This plate carries the vertical axis of a small gripper and itself rides on a horizontal slide, so its mass counts. Datum is the motor's axis, with x downward and y toward the rail. The 42 mm motor has a 22 mm pilot and M3 screws on a 31 mm square; the belt's idler is at x = 132, and the belt is tightened by moving the motor. A 9 mm ball rail, 108 mm long, lies at y = 26 from x = 12, with holes for M3 screws every 20 mm from x = 16. Two rubber stops 8 mm across end its carriage's travel of 80 mm; they take M3 screws on the rail's line, at x = 7.55 and 124.45. The home sensor takes an M3 screw at (23, -5), and its 2.8 mm peg sits at (23, -11). Two M4 screws at (37, ±9.5) hold the plate to the slide. A spring reel 24 mm across sits at (-2, 50.2), and a cable bracket takes M3 screws at (16, 38) and (16, 54). The lift pulls up to 50 N. Build 600 a year.

Everything here mounts flat on the front or the back, so a flat plate is enough. It is laser-cut from 3 mm 5052 aluminium and weighs about 0.08 kg; steel would weigh 0.25 kg, and the horizontal slide would have to move it each time. Three millimetres give an M3 thread six turns, so rail, idler and reel screw in without nuts.

The motor's pilot hole and its four screw holes are slots along x with about 1 mm of movement each way, which tightens the belt.

The plate is 60 mm wide along the rail, from y = -24 to 36. Only at the top does an ear rise to y = 60, to take the reel and the cable bracket. Widening the whole plate to that line would add mass for nothing.

The model, in FreeCAD:

```python
"""Gripper lift plate."""

import math
import FreeCAD as App
import Part
from FreeCAD import Vector


def grid(xs, ys):
    return [(x, y) for x in xs for y in ys]


def row(pitch, count, centre=0):
    return [centre + pitch * (k - (count - 1) / 2) for k in range(count)]


def square(side, centre=(0, 0)):
    return grid(row(side, 2, centre[0]), row(side, 2, centre[1]))


PLATE = 3  # frames, beams and carriages
CLEAR = {3: 3.4, 4: 4.5}  # clearance holes
NEMA17 = (42.3, 40, 31, 3, 22, 2, 5, 24, 0.5)
RAIL9 = (9, 6.5, 20, 3, 3, 10, 20, 28.9, 10, 15)
FORK_SCREW = (0, -5)
FORK_PEG = (0, -11)
STOP_D = 8
AXIS_START = 26
RAIL_Y = {RAIL9: 26}
AXIS_EDGE, AXIS_IDLER_END, LIFT_EDGE = 24, 12, RAIL_Y[RAIL9] + 10  # the plate's edges past the motor, the idler and the small rail
SLIDER_HOLES = (-9.5, 9.5)
HOME_NEAR = 23  # home sensor, from the motor
SLIDER_EDGE = RAIL_Y[RAIL9] + RAIL9[6] / 2 + 2
AXES = {"gripper z": (RAIL9, 80, 0)}
CARRIER_SCREWS = [(-8, 0), (8, 0)]
REEL_D = 24
GRIPPER_CARRIER = (16, 46)
REEL_AT = (-2, SLIDER_EDGE + 0.2 + REEL_D / 2)
GRIPPER_HOLD = 37  # where the z plate is screwed on


def outline(*points):
    """A face through corners (x, y, radius), at the plate's underside."""
    corners, edges = [], []
    for before, here, after in zip(points[-1:] + points[:-1], points, points[1:] + points[:1]):
        p = Vector(here[0], here[1], -PLATE)
        a = (Vector(before[0], before[1], -PLATE) - p).normalize()
        b = (Vector(after[0], after[1], -PLATE) - p).normalize()
        radius, half = here[2], a.getAngle(b) / 2
        back = radius / math.tan(half)
        middle = p + (a + b).normalize() * (radius / math.sin(half) - radius)
        corners.append((p + a * back, middle, p + b * back))
    for (start, middle, end), following in zip(corners, corners[1:] + corners[:1]):
        edges.append(Part.Arc(start, middle, end).toShape())
        edges.append(Part.LineSegment(end, following[0]).toShape())
    return Part.Face(Part.Wire(edges))


def slot(width, height, at):
    """A cutter with round ends, long in x."""
    x, y = at
    r = height / 2
    u = width / 2 - r
    a, b = Vector(x - u, y - r, -PLATE), Vector(x + u, y - r, -PLATE)
    c, d = Vector(x + u, y + r, -PLATE), Vector(x - u, y + r, -PLATE)
    wire = Part.Wire([
        Part.LineSegment(a, b).toShape(),
        Part.Arc(b, Vector(x + u + r, y, -PLATE), c).toShape(),
        Part.LineSegment(c, d).toShape(),
        Part.Arc(d, Vector(x - u - r, y, -PLATE), a).toShape(),
    ])
    return Part.Face(wire).extrude(Vector(0, 0, PLATE))


def holes(diameter, spots):
    return [Part.makeCylinder(diameter / 2, PLATE, Vector(x, y, -PLATE)) for x, y in spots]


def rail_holes(rail, length):
    return row(rail[2], int((length - 8) // rail[2]) + 1)


def span_of(axis):
    return AXES[axis][1] + 2 * AXIS_START


def rail_length(rail, travel):
    return travel + int(rail[7])


def rail_screws(rail, travel, start, park):
    """Every third hole of a rail and its last, but none under the parked carriage."""
    free = [x + start + travel / 2 for x in rail_holes(rail, rail_length(rail, travel)) if abs(x + travel / 2 - park) > rail[7] / 2 + 3]
    return sorted({*free[:-1:3], free[-1]})


def stop_places(rail, travel, start):
    return start - (rail[7] + STOP_D) / 2, start + travel + (rail[7] + STOP_D) / 2


def motor_slots(x):
    """A 42 mm motor's pilot and screws, slotted to tighten the belt."""
    pilot = slot(NEMA17[4] + 2.2, NEMA17[4] + 0.2, (x, 0))
    return [pilot] + [slot(CLEAR[3] + 2, CLEAR[3], spot) for spot in square(NEMA17[2], (x, 0))]


def axis_holes(axis):
    rail, travel, park = AXES[axis]
    along_rail = [*rail_screws(rail, travel, AXIS_START, park), *stop_places(rail, travel, AXIS_START)]
    cutters = motor_slots(0)
    cutters += holes(3, [(x, RAIL_Y[rail]) for x in along_rail] + [(span_of(axis), 0), (HOME_NEAR, FORK_SCREW[1])])
    cutters += holes(3.1, [(HOME_NEAR, FORK_PEG[1])])
    return cutters


def lift_plate(axis, hold, carrier, head):
    """head: the corners at the motor's end, on the rail's side."""
    end = span_of(axis) + AXIS_IDLER_END
    face = outline((-AXIS_EDGE, -AXIS_EDGE, 4), (end, -AXIS_EDGE, 10), (end, LIFT_EDGE, 10), *head)
    cutters = axis_holes(axis)
    cutters += holes(CLEAR[4], [(hold, y) for y in SLIDER_HOLES])
    cutters += holes(3, [(carrier[0], carrier[1] + y) for y, _ in CARRIER_SCREWS])
    return face.extrude(Vector(0, 0, PLATE)).cut(cutters)


ear, edge = GRIPPER_CARRIER[0] + 7, GRIPPER_CARRIER[1] + 14
plate = lift_plate("gripper z", GRIPPER_HOLD, GRIPPER_CARRIER, [(ear + 12, LIFT_EDGE, 6), (ear, edge, 4), (REEL_AT[0] - 6, edge, 4), (-AXIS_EDGE, AXIS_EDGE, 8)])
plate = plate.cut(holes(3, [REEL_AT]))

result = plate
Part.show(result)
```
